This is the upper body of a pool robot, by which people haul it out full of water, with 200 N on a handle at the front. Positions are across from the middle, rearward from the front axle and up from the floor. It sits on a hull with its rim at 155, and is held at both sides by screws into pads at 157.5 across, 176 and 226 back and 144 up, and by 9 mm pegs 58 and 114 back at the same height. The pegs stand on two trim panels, the accents, 1.6 thick, which lie in recesses in its sides and clip through it into the hull at 86 and 256 back and 146 up. A deck and a hand-well cover clamp it from above and below at (±104, 30) and (±70, 74). The lid swings 100° on two 4 mm pins at 322.5 back and 236 up, and a status light of 47 by 6 shines out in front at 108. Steering jets arrive at both sides, 50 to 160 back and 160 to 222 up, behind openings that must stop a 12 mm finger. It stands in sun and chlorine; 60,000 a year.

Sun and size point to one ASA moulding, with walls of 3.5 mm, but 3 mm on top and 1.7 mm under the accents, where the pegs pass. The core forms the inside, and slides form the sides and front.

The handle is part of the shell, so the lift needs no joint of its own. A window 170 wide and 46 high takes a whole hand, and four ribs stiffen the bar above it. From there 200 N goes down the walls to the pegs and screws at the sides; the foremost pegs, nearest the handle, take most of it. The bar's bending still has to be tested.

Seven louvres, 5.4 wide, pass the steering jet on each side and stop a finger. They continue some of the fifteen shallow grooves that run round the body.

At the rear, two forks grip the lid's pins in holes of 3.92, and their faces stop the open lid. Cups in the top let the deck's bosses down, so one screw at each place clamps deck, shell and well cover together.

The part in FreeCAD (millimetres):

```python
"""Shell."""

import math

import FreeCAD as App
import Part
from FreeCAD import Vector

WALL = 2.5
FINE = 0.6  # draft of deep walls, in degrees
LEAN = math.tan(math.radians(FINE))
CLEAR = 4.6
BOSS = 9
PIN_TIGHT = 3.92
CLIP_CATCH = 0.7
SHELL_SCREWS, SHELL_PEGS = ([(y, 144) for y in pair] for pair in ((176, 226), (58, 114)))
DENT_IN, DENT_OUT, DENT_W = 157.5, 159.8, 12  # the shell's wall where its screws sit, under the accents
ACCENT_CLIPS = [(y, 146, 10, 2, -1) for y in (86, 256)]  # y, z, width, thick, way: the barb points up (1) or down (-1)
LIGHT_Z, LIGHT_W, LIGHT_H = 108, 47, 6
SKIN = [(80, 169, -43, 361, 3.8, 5.8), (150, 166, -35, 357, 3.2, 5.5), (220, 154, -29, 340, 2.7, 5), (290, 128, -26, 282, 2.1, 4.4)]
WIDEST = 75
CROWN = [(-60, 280, 312, 0), (25, 283, 248, 0), (110, 286, 228, 0), (195, 295, 335, 0), (280, 283, 560, 12), (365, 226, 400, 50)]
SHOULDER = 130
SHELL_WALL, SEAT, LEDGE, ACCENT_T = 3.5, 2.7, 3, 1.6
FRONT_HEM = [(0, 85), (45, 86), (86, 90), (111, 94), (124, 97), (135, 105), (143, 118), (149, 130), (157, 138), (175, 140)]  # x, z
SIDE_HEM = [(15, 138), (152, 113), (245, 139), (330, 151), (380, 151)]  # y, z
GROOVE_LINE, GROOVES, GROOVE_PITCH, GROOVE_DEPTH = [(-50, 136), (130, 177.5), (320, 234)], 15, 8.25, 0.6
GROOVE_STARTS = {0: 79, 1: 72, 2: 66, 10: 48, 11: 76, 12: 87, 13: 90, 14: 90}  # x at which those begin that don't cross the front
SEAMS = [((45, 216), (45, 228)), ((79, 217), (79, 237)), ((87.5, 250), (87.5, 262))]  # x, z: below and beside the handle window
SEAMS += [((side * 76, 139), (side * 60, 161)) for side in (-1, 1)]  # round the name's field
SEAMS += [((side * 26, 111), (side * 48, 111)) for side in (-1, 1)]  # the light's brow
LOUVRES, LOUVRE_W, LOUVRE_FIELD = 7, 5.4, [(50, 225), (122, 227), (160, 186), (78, 158)]
WINDOW = [(0, 226), (40, 228), (66, 233), (81, 242), (85, 253), (82, 263)]  # the handle window's lower edge and side
WINDOW_TOP, AIR_VENT = 272, (0, -19)
WELL_W = 180
WELL_FRONT = 13
WELL_REAR = 61
LID_REAR = (115, 303)
POCKET_W = 101
DECK_SCREWS = [(-104, 30), (104, 30), (-70, 74), (70, 74)]
DECK_DROP = 14
HINGE, LID_OPEN, HEEL_FACE, HEEL_R = (322.5, 236), 100, -2, 33
TONGUE_HALF = 70.5
TONGUE_END = 335
FORK_OUT = 80.4
HANDLE_RIBS = [(-12, 112), (-5.5, 152), (1, 176), (7.5, 176)]  # y, length
BASKET_W = 216
SIDES = (-1, 1)

XY = App.Placement()
XZ = App.Placement(Vector(0, 0, 0), App.Rotation(Vector(1, 0, 0), 90))  # faces -y
YZ = App.Placement(Vector(0, 0, 0), App.Rotation(Vector(1, 1, 1), 120))  # faces +x
AT_HINGE = YZ * App.Placement(Vector(HINGE[0], HINGE[1], 0), App.Rotation())


def pegs(places, d, root, tip, on=XY, draft=FINE):
    """Round posts or core pins, d across at the tip and drafted toward the root."""
    wide = d + 2 * abs(tip - root) * math.tan(math.radians(draft))
    ends = (wide, d) if tip > root else (d, wide)
    posts = []
    for x, y in places:
        base = Vector(x, y, min(root, tip))
        if draft:
            post = Part.makeCone(ends[0] / 2, ends[1] / 2, abs(tip - root), base)
        else:
            post = Part.makeCylinder(d / 2, abs(tip - root), base)
        posts.append(post.transformed(on.toMatrix()))
    return posts


def outline(points, radii=None, z=0):
    """A closed wire through the points, its corners rounded by the radii."""
    points = [Vector(p[0], p[1], z) for p in points]
    if not radii:
        return Part.makePolygon(points + points[:1])
    corners = []
    for before, at, after, radius in zip(points[-1:] + points, points, points[1:] + points[:1], radii):
        if not radius:
            corners.append([at])
            continue
        a, b = (before - at).normalize(), (after - at).normalize()
        half = a.getAngle(b) / 2
        reach = radius / math.tan(half)
        middle = at + (a + b).normalize() * (radius / math.sin(half) - radius)
        corners.append([at + a * reach, middle, at + b * reach])
    edges = []
    for k, corner in enumerate(corners):
        edges.append(Part.makeLine(corners[k - 1][-1], corner[0]))
        if len(corner) > 1:
            edges.append(Part.Arc(*corner).toShape())
    return Part.Wire(edges)


def plate(place, width, length, radius=0, z=0):
    x, y = place
    w, h = width / 2, length / 2
    corners = [(x - w, y - h), (x + w, y - h), (x + w, y + h), (x - w, y + h)]
    return outline(corners, [radius] * 4 if radius else None, z)


def prism(wire, root, tip, on=XY):
    """A closed wire filled and extruded from root to tip."""
    face = Part.Face(wire).translated(Vector(0, 0, root))
    return face.extrude(Vector(0, 0, tip - root)).transformed(on.toMatrix())


def drawn(places, width, length, root, tip, on=XY, radius=0):
    """Plates extruded from root to tip, narrowing by the draft."""
    inset = abs(tip - root) * LEAN
    solids = []
    for place in places:
        ends = [
            plate(place, width, length, radius, root),
            plate(place, width - 2 * inset, length - 2 * inset, radius - inset if radius else 0, tip),
        ]
        solids.append(Part.makeLoft(ends, True, True).transformed(on.toMatrix()))
    return solids


def polar(radius, degrees):
    return (radius * math.cos(math.radians(degrees)), radius * math.sin(math.radians(degrees)))


def through(rows, at):
    """The rows' other columns on the smooth curve through them, where the first column is at."""
    weights = [math.prod((at - b[0]) / (a[0] - b[0]) for b in rows if b is not a) for a in rows]
    return [sum(w * row[k] for w, row in zip(weights, rows)) for k in range(1, len(rows[0]))]


def spline(points, parameters=None):
    curve = Part.BSplineCurve()
    if parameters:
        curve.interpolate(Points=points, Parameters=[float(p) for p in parameters])
    else:
        curve.interpolate(Points=points)
    return curve.toShape()


def clamped_spline(points, first, last):
    """A cubic spline through the points at parameters 0, 1, 2..., with the given derivatives at its ends."""
    n = len(points) - 1
    sums, rates = [first], [0.0]
    for i in range(1, n):
        rate = 1 / (4 - rates[-1])
        sums.append(((points[i + 1] - points[i - 1]) * 3 - sums[-1]) * rate)
        rates.append(rate)
    ways = [last]
    for i in range(n - 1, -1, -1):
        ways.append(sums[i] - ways[-1] * rates[i])
    ways = ways[::-1]
    ahead = [p + way * (1 / 3) for p, way in zip(points, ways)]
    behind = [p - way * (1 / 3) for p, way in zip(points, ways)]
    poles = [points[0], ahead[0]]
    poles += [ahead[i] * 2 - behind[i + 1] for i in range(1, n)]
    poles += [behind[n], points[n]]
    curve = Part.BSplineCurve()
    curve.buildFromPolesMultsKnots(poles, [4] + [1] * (n - 1) + [4], [float(i) for i in range(n + 1)], False, 3)
    return curve.toShape()


def skin_point(z, degrees):
    half, front, rear, full_front, full_rear = through(SKIN, z)
    c, s = polar(1, degrees)
    full, reach = (full_front, WIDEST - front) if s < 0 else (full_rear, rear - WIDEST)
    r = (abs(c) ** full + abs(s) ** full) ** (-1 / full)
    return Vector(half * r * c, WIDEST + reach * r * s, z)


def skin_normal(z, degrees):
    along = skin_point(z, degrees + 0.1) - skin_point(z, degrees - 0.1)
    return along.cross(skin_point(z + 1, degrees) - skin_point(z, degrees)).normalize()


def skin_outline(z, inset):
    """The skin's level section, inset square to the surface."""
    def point(degrees):
        normal = skin_normal(z, degrees)
        return skin_point(z, degrees) - Vector(normal.x, normal.y, 0) * (inset / (1 - normal.z**2))

    halves, steps = [], 16
    for start in (0, 180):
        points = [point(start + 180 * k / steps) for k in range(steps + 1)]
        ways = [Vector(0, points[1].y - points[0].y, 0), Vector(0, points[-1].y - points[-2].y, 0)]
        halves.append(clamped_spline(points, *ways))
    return Part.Wire(halves)


def barrel(inset=0.0):
    """All that lies within the body's walls, less an inset."""
    return Part.makeLoft([skin_outline(z, inset) for z in range(70, 296, 75)], True, False, False, 8)


BODY = barrel()
BODY_WALLS = [face.Surface for face in BODY.Faces if face.BoundBox.ZLength > 100]


def top(x, y):
    crown, radius, fall = through(CROWN, y)
    return crown - x * x / (2 * radius) - fall * (x / SHOULDER) ** 4


def beneath(height, depth, half, stations):
    """All that lies deeper than depth under the surface z = height(x, y)."""
    def point(x, y):
        slopes = height(x + 0.5, y) - height(x - 0.5, y), height(x, y + 0.5) - height(x, y - 0.5)
        return Vector(x, y, height(x, y) - depth * math.hypot(1, *slopes))

    sections = []
    for y in stations:
        arch = [point(half * k / 4, y) for k in range(-4, 5)]
        corners = [arch[-1], Vector(half, y, -200), Vector(-half, y, -200), arch[0]]
        sections.append(Part.Wire([spline(arch, range(9))] + [Part.makeLine(a, b) for a, b in zip(corners, corners[1:])]))
    return Part.makeLoft(sections, True, False, False, 8)


def dome(depth=0.0):
    """All that lies under the top, less a depth."""
    return beneath(top, depth, 176, range(-70, 381, 45))


def groove_bands(count, width, rise=0.0):
    """Bands along the grooves' line, seen from the side."""
    bands = []
    for k in range(count):
        low, high = ([Vector(y, z + k * GROOVE_PITCH + rise + side * width / 2, 0) for y, z in GROOVE_LINE] for side in (-1, 1))
        bands.append(Part.Wire([
            Part.Arc(*low).toShape(),
            Part.makeLine(low[-1], high[-1]),
            Part.Arc(*reversed(high)).toShape(),
            Part.makeLine(high[0], low[0]),
        ]))
    return bands


def under_hem():
    """All that lies below the shell's lower edge."""
    points = [Vector(x, z, 0) for x, z in [*((-x, z) for x, z in FRONT_HEM[:0:-1]), *FRONT_HEM]]
    first, last = points[0], points[-1]
    below = [last, Vector(200, last.y, 0), Vector(200, 40, 0), Vector(-200, 40, 0), Vector(-200, first.y, 0), first]
    front = prism(Part.Wire([spline(points)] + Part.makePolygon(below).Edges), -SIDE_HEM[0][0], 90 - SIDE_HEM[0][0], XZ)
    corners = [*SIDE_HEM, (SIDE_HEM[-1][0], 40), (SIDE_HEM[0][0], 40)]
    side = prism(outline(corners, [30 if 100 < y < 340 else 0 for y, z in corners]), -200, 200, YZ)
    return front.fuse(side)


def accent_field(grow=0.0):
    """The accent, seen from the side."""
    band = prism(groove_bands(1, 130, -68.5 + grow)[0], -180, 180, YZ)
    field = [(17 - grow, 90), (17 - grow, 144), (24 - grow, 152), (24, 260), (292 + grow, 260), (358 + grow, 90)]
    return band.common(prism(outline(field), -180, 180, YZ))


def well(grow=0.0):
    """The hand well behind the handle, in plan."""
    half, front, rear = WELL_W / 2 + grow, WELL_FRONT - grow, WELL_REAR + grow
    corners = [(-half, front), (half, front), (half, rear), (-half, rear)]
    return outline(corners, [12 + grow, 12 + grow, 25 + grow, 25 + grow])


def handle_window():
    points = [Vector(x, z, 0) for x, z in [*((-x, z) for x, z in WINDOW[:0:-1]), *WINDOW]]
    return Part.Wire([spline(points), Part.Arc(points[-1], Vector(0, WINDOW_TOP, 0), points[0]).toShape()])


def seat_z(place):
    """Where the deck's boss stands in its cup."""
    return round(top(*place) - DECK_DROP, 1)


def vee(points):
    """A cutter of diamond section that runs through the points, laid on the skin."""
    sections = []
    for before, at, after in zip([points[0], *points], points, [*points[1:], points[-1]]):
        spots = []
        for wall in BODY_WALLS:
            u, v = wall.parameter(at)
            spots.append((wall.value(u, v), wall.normal(u, v)))
        origin, normal = min(spots, key=lambda spot: (spot[0] - at).Length)
        out, across = normal * GROOVE_DEPTH, normal.cross(after - before).normalize() * GROOVE_DEPTH
        sections.append([origin + way for way in (out + across * 2, out * -1, out - across * 2, out * 3)])
    run = [0.0]
    for a, b in zip(points, points[1:]):
        run.append(run[-1] + (b - a).Length)
    rails = [spline(list(corner), run) for corner in zip(*sections)]
    flanks = [Part.makeRuledSurface(rails[k - 1], rails[k]) for k in range(4)]
    ends = [Part.Face(Part.makePolygon(sections[k] + sections[k][:1])) for k in (0, -1)]
    skin = Part.makeCompound(flanks + ends)
    skin.sewShape()
    return Part.makeSolid(skin.Shells[0])


def groove_course(k):
    """Points along the right half of a groove, until it nears the top edge or the rear."""
    points = []
    for step in range(-180, 150):
        at = skin_point(180, step / 2)
        for _ in range(3):
            at = skin_point(through(GROOVE_LINE, at.y)[0] + k * GROOVE_PITCH, step / 2)
        if at.z > top(at.x, at.y) - 5 or at.y > 306:
            break
        if at.x > GROOVE_STARTS.get(k, -1):
            points.append(at)
    count = max(3, round(len(points) / 11))
    return [points[round(i * (len(points) - 1) / count)] for i in range(count + 1)]


def grooves():
    cutters = []
    for k in range(GROOVES):
        right = groove_course(k)
        left = [Vector(-p.x, p.y, p.z) for p in reversed(right)]
        cutters += [vee(left), vee(right)] if k in GROOVE_STARTS else [vee(left[:-1] + right)]
    return cutters


def on_front(x, z):
    """The point of the skin's front at that x and z."""
    return min((skin_point(z, -step / 10) for step in range(1801)), key=lambda at: abs(at.x - x))


def seams():
    return [vee([on_front(*start), on_front((start[0] + end[0]) / 2, (start[1] + end[1]) / 2), on_front(*end)]) for start, end in SEAMS]


def shell_room():
    # under the handle
    arch = [Vector(-110, WINDOW_TOP - 15.5, 0), Vector(0, WINDOW_TOP + 0.3, 0), Vector(110, WINDOW_TOP - 15.5, 0)]
    below = Part.makePolygon([arch[-1], Vector(110, 250, 0), Vector(-110, 250, 0), arch[0]])
    under_arch = prism(Part.Wire([Part.Arc(*arch).toShape()] + below.Edges), -20, 20, XZ)
    ribs = []
    for y, length in HANDLE_RIBS:
        ribs += [rib.cut(under_arch) for rib in drawn([(0, y)], length, 2.3, 285, 255)]

    turn = App.Rotation(Vector(0, 0, 1), -LID_OPEN)
    stop = [turn.multVec(Vector(HEEL_FACE, -r, 0)) for r in (HEEL_R + 5, HEEL_R - 9)]  # where the open lid's heels bear
    # of the lid's hinge
    forks = drawn([(0, HINGE[0])], 2 * TONGUE_HALF + 7.8, 2 * HEEL_R + 1, 290, HINGE[1] - 12)[0]
    forks = forks.cut(prism(outline([*stop, (-8, -13), (-40, -13)]), -90, 90, AT_HINGE))
    forks = forks.fuse(prism(outline([(-7.2, 40), (-6.6, -3.4), (-3.4, -6.6), (30, -6.6), (30, 40)]), -135, 135, AT_HINGE))
    forks = forks.removeSplitter()

    room = barrel(SHELL_WALL).common(dome(SEAT + LEDGE))
    cups = []
    for place in DECK_SCREWS:
        cups += pegs([place], BOSS + 1.5 + 2 * WALL, 290, seat_z(place) - WALL)
    room = room.cut(cups)
    room = room.cut([*ribs, forks])
    dents = []
    for y, z in SHELL_SCREWS:  # the backs of the dents
        dents += drawn([(side * (DENT_IN + 6), y) for side in SIDES], 12 + 2 * (200 - z) * LEAN, DENT_W + 6, 200, z - 8.3)
    return room.cut(dents)


def shell_outside():
    """The shell before it is hollowed and cut to its hem."""
    recess = accent_field(0.3).cut(barrel(ACCENT_T + 0.2))

    louvres = []
    for side in SIDES:
        field = prism(outline(LOUVRE_FIELD), side * 172, side * 138, YZ)
        for band in groove_bands(LOUVRES, LOUVRE_W, LOUVRE_W / 2 - 1):
            louvres.append(prism(band, side * 172, side * 138, YZ).common(field))

    bay = prism(well(WALL + 0.4), 300, 235)
    bay = bay.fuse([
        prism(plate((0, 90), POCKET_W + 2 * WALL + 1, 70), 300, 235),
        prism(plate((0, 201), BASKET_W + 22, 174, 20), 300, 235),
    ]).removeSplitter()

    # for the lid's tongue, with a stop at each side, and steps by which the pins go in
    notch = drawn([(0, LID_REAR[1])], 2 * (TONGUE_HALF + 0.4), 2 * (TONGUE_END - LID_REAR[1] + 0.4), 290, HINGE[1] - 16)[0]
    notch = notch.cut(drawn([(side * TONGUE_HALF, HINGE[0] - HEEL_R) for side in SIDES], 10, 17.4, HINGE[1], HINGE[1] + 10.8))
    notch = notch.fuse(drawn([(side * (TONGUE_HALF + 33), HINGE[0] + 16) for side in SIDES], 60, 40, 270, HINGE[1] - 3.6))
    reach = math.sqrt(4.8**2 - 4.5**2)  # where the round comes through the flat below
    eye = Part.Wire([
        *Part.makePolygon([Vector(-reach, -4.5, 0), Vector(-5, -4.5, 0), Vector(-5, 4.8, 0), Vector(0, 4.8, 0)]).Edges,
        Part.Arc(Vector(0, 4.8, 0), Vector(*polar(4.8, 45), 0), Vector(4.8, 0, 0)).toShape(),
        *Part.makePolygon([Vector(4.8, 0, 0), Vector(5, -4.5, 0), Vector(reach, -4.5, 0)]).Edges,
        Part.Arc(Vector(reach, -4.5, 0), Vector(0, -4.8, 0), Vector(-reach, -4.5, 0)).toShape(),
    ])
    notch = notch.cut([prism(eye, side * (TONGUE_HALF + 2), side * FORK_OUT, AT_HINGE) for side in SIDES])
    notch = notch.fuse(pegs([HINGE], PIN_TIGHT, -FORK_OUT, FORK_OUT, YZ, draft=0)).removeSplitter()

    openings = [prism(handle_window(), 45, -2, XZ)]
    openings += drawn([(0, LIGHT_Z)], LIGHT_W + 0.5, LIGHT_H + 0.5, 50, 30, XZ, 0.5)
    openings.append(bay)
    openings.append(prism(plate(AIR_VENT, 9, 4, 1.9), 290, 274))
    for place in DECK_SCREWS:
        openings += pegs([place], BOSS + 1.5, 290, seat_z(place))
    openings += pegs(DECK_SCREWS, CLEAR, 240, 280, draft=0)
    for side in SIDES:
        openings += pegs(SHELL_PEGS, BOSS + 0.6, side * 150, side * 172, YZ, draft=0)
        openings += drawn([(y, z + 13) for y, z in SHELL_SCREWS], DENT_W, 38, side * 172, side * DENT_OUT, YZ, 5)
        openings += pegs(SHELL_SCREWS, CLEAR, side * 150, side * 172, YZ, draft=0)
        for y, z, width, thick, way in ACCENT_CLIPS:
            openings += drawn([(y, z - way * (0.2 + CLIP_CATCH))], width + 1 + 2 * 0.9, thick + 0.6 + 2 * 0.9, side * 172, side * 155, YZ)

    shell = BODY.cut(louvres)
    shell = shell.cut(grooves()).cut(seams())
    shell = shell.common(dome(SEAT))
    shell = shell.cut(recess)
    shell = shell.cut(openings)
    return shell.cut(notch)


shell = shell_outside()
shell = shell.cut(under_hem())
shell = shell.cut(shell_room())

result = shell.removeSplitter()
Part.show(result)
```
